- Lever on a foam control surface of a small aircraft; a push rod moves the surface ±30° through it.
- 1,600 a year, the same piece on all four surfaces.
- Datum: centre of its seat on the foam; y toward the hinge, z away from the foam.
- Seat recess: 16.4 x 15.4 mm (x, y), with a 3 mm wide groove running on toward the hinge.
- Two 2.2 mm tapping screws at x ±4, y 0 go into a plate on the far side.
- Rod pivots at y 12: z 15.6 on two surfaces, z 12 on the other two. Each is a ball on an M2 x 10 screw; ball 5.2 mm long, lock nut 2.2 mm.
- Rod force at servo stall: 16 N on the upper pivot, 19 N on the lower; at full throw, with the servo's crank turned, 19 N and 25 N. There the rod slants to the seat by up to 41° on the upper pivot and 35° on the lower. On the lower pivot it also runs 12° out of the blade's plane.

One lever with two holes serves both pivot heights, so 1,600 pieces a year come from a single mould. PA6 is tough enough for knocks in transport.

The blade is 2 mm thick. With the 5.2 mm ball and the 2.2 mm nut it takes 9.4 mm of the 10 mm screw. Strength isn't the limit. The worst case is a stall at full throw on the lower pivot: 25 N makes about 360 N mm in the blade's plane and 105 N mm across it, and the blade's root, 13.5 mm long and 2 mm thick, sees about 18 MPa in bending. Moist PA6 yields at about 40 MPa. The blade leans forward past its base to bring the holes 12 mm toward the hinge.

The base is 16 x 15 x 1.5 mm and spreads the load on the foam. The mould parts in the plane of the blade, so the pivot holes run along its opening and come out finished. The two base holes lie across it. Drilling them at 2.4 mm in a jig is simpler than two slides.

The model, in FreeCAD:

```python
"""Horn."""

import FreeCAD as App
import Part
from FreeCAD import Vector

WALL = 1.5
SCREW_CLEAR = 2.4
HORN_BASE = (16, 15)
HORN_T = 2
HORN_HOLES = ((12, 12), (12, 15.6))
HORN_SCREW_X = 4


def prism(points, way):
    return Part.Face(Part.makePolygon([*points, points[0]])).extrude(way)


def pin(d, start, end):
    """A round from start to end."""
    way = Vector(*end) - Vector(*start)
    return Part.makeCylinder(d / 2, way.Length, Vector(*start), way)


def holes(d, centres, z):
    return [pin(d, (x, y, z[0]), (x, y, z[1])) for x, y in centres]


def horn_fin():
    """The upright plate, through corners (y, z, radius)."""
    corners = [(-6, 1, 0), (HORN_BASE[1] / 2, 1, 0), (15, 9, 3), (15, 18.6, 2.9), (9.5, 18.6, 2.9)]
    fin = prism([Vector(-HORN_T / 2, y, z) for y, z, radius in corners], Vector(HORN_T, 0, 0))
    for y, z, radius in corners:
        if radius:
            edges = [e for e in fin.Edges if (e.CenterOfMass - Vector(0, y, z)).Length < 1e-4]
            fin = fin.makeFillet(radius, edges)
    return fin


def horn_blank():
    profile = [(-HORN_BASE[0] / 2, 0.08), (0, 0), (HORN_BASE[0] / 2, 0.08), (HORN_BASE[0] / 2, WALL - 0.04), (0, WALL + 0.04), (-HORN_BASE[0] / 2, WALL - 0.04)]
    base = prism([Vector(x, -HORN_BASE[1] / 2, z) for x, z in profile], Vector(0, HORN_BASE[1], 0))
    horn = base.fuse(horn_fin()).removeSplitter()
    return horn.cut([pin(2.05, (-HORN_T, y, z), (HORN_T, y, z)) for y, z in HORN_HOLES])


horn = horn_blank().cut(holes(SCREW_CLEAR, [(HORN_SCREW_X, 0), (-HORN_SCREW_X, 0)], (-1, 3)))

result = horn
Part.show(result)
```
